The outer rotor of a drone motor needs a top that joins magnet ring, shaft and propeller. Take the upper bearing's top face as zero. The magnet ring, 104 mm outside and 101 mm bore, ends at zero and is bonded on. The magnets in its bore end at -3 mm, and so does the fixed 96 mm stator core inside them. The shaft is 12.005 mm across, and its 18 mm head lies at +17 mm. The bearing's inner ring is 17.1 mm across; around it stands a fixed 40 mm hub, also up to zero, and the fixed windings reach zero between 68 and 92 mm diameter. The propeller hub is held by four M4 screws on a 22 mm square. The part carries 11 N·m and 255 N of lift at 3,900 rpm, and it should move cooling air through the windings.

Everything here is concentric, so the bell is turned from 6061-T6; only vents and threads are milled afterwards.

A spigot of 100.96 mm enters the magnet ring by 2.5 mm and centres it for bonding. In the middle a 16.5 mm nose stands on the bearing's 17.1 mm inner ring and touches nothing fixed. The 11.97 mm bore presses on the shaft. Lift pushes the bell up against the shaft's head, and torque goes through the four screws, so the press only has to locate.

The roof's underside is 7.5 mm above the windings, and the roof is 3.5 to 4.5 mm thick. Around the shaft it thickens into a 42 mm boss, which gives the M4 threads 11 mm.

Twenty vents, 10 mm wide, pierce the rim and fling air out as it turns. They leave webs of at least 5 mm. Shaft, bell and ring are balanced together to G 6.3.

The model, in CadQuery:

```python
"""Bell. The upper bearing's top face, the brief's zero, lies at z = 71. With shaft and magnet ring it is balanced in two planes to ISO 21940 G 6.3, by putty under its roof and inside the ring's lower rim."""

import cadquery as cq

LEAD_IN = 0.5
DOWEL_PRESS = 0.03
HUB_TOP_Z = 71
BEARING_BORE = 12
BELL_D = 104
YOKE_BORE = 101
BELL_Z = 71
BELL_BORE = 96
BELL_SPIGOT_Z, BELL_RIM_Z, BELL_TOP_Z, BELL_BOSS_Z, BELL_BOSS_D = 68.5, 80, 88, 77, 42
VENTS, VENT_W, VENT_Z = 20, 10, 77.5
PROP_SCREWS = [(x, y) for x in (-11, 11) for y in (-11, 11)]  # four M4 on a 31 circle

BELL_TOP = [(BELL_BOSS_D / 2, BELL_TOP_Z), (BELL_BOSS_D / 2 + 5, BELL_TOP_Z - 5), (BELL_D / 2 - 2, BELL_RIM_Z + 2), (BELL_D / 2, BELL_RIM_Z)]
BELL_SPIGOT = [(YOKE_BORE / 2 - 0.02 - LEAD_IN, BELL_SPIGOT_Z), (YOKE_BORE / 2 - 0.02, BELL_SPIGOT_Z + LEAD_IN), (YOKE_BORE / 2 - 0.02, BELL_Z), (BELL_D / 2, BELL_Z)]
BELL_ROOF_Z, BELL_NOSE_D = VENT_Z + 1, 16.5
BELL_SEAT_D = BEARING_BORE - DOWEL_PRESS

bell = (
    cq.Workplane("XZ")
    .polyline([
        (BELL_SEAT_D / 2, BELL_TOP_Z), *BELL_TOP, *BELL_SPIGOT[::-1],
        (BELL_BORE / 2, BELL_SPIGOT_Z), (BELL_BORE / 2, BELL_ROOF_Z), (BELL_BOSS_D / 2, BELL_ROOF_Z),
        (BELL_BOSS_D / 2, BELL_BOSS_Z), (BELL_NOSE_D / 2, BELL_BOSS_Z),
        (BELL_NOSE_D / 2, HUB_TOP_Z), (BELL_SEAT_D / 2, HUB_TOP_Z),
    ])
    .close()
    .revolve(360, (0, 0, 0), (0, 1, 0))
)

vents = (
    cq.Workplane("XY", origin=(0, 0, BELL_SPIGOT_Z))
    .polarArray(BELL_BORE / 2, 0, 360, VENTS)
    .rect(12, VENT_W)
    .extrude(VENT_Z - BELL_SPIGOT_Z)
)
screw_holes = (
    cq.Workplane("XY", origin=(0, 0, BELL_BOSS_Z))
    .pushPoints(PROP_SCREWS)
    .circle(4 / 2)
    .extrude(BELL_TOP_Z - BELL_BOSS_Z)
)

result = bell.cut(vents).cut(screw_holes)
```
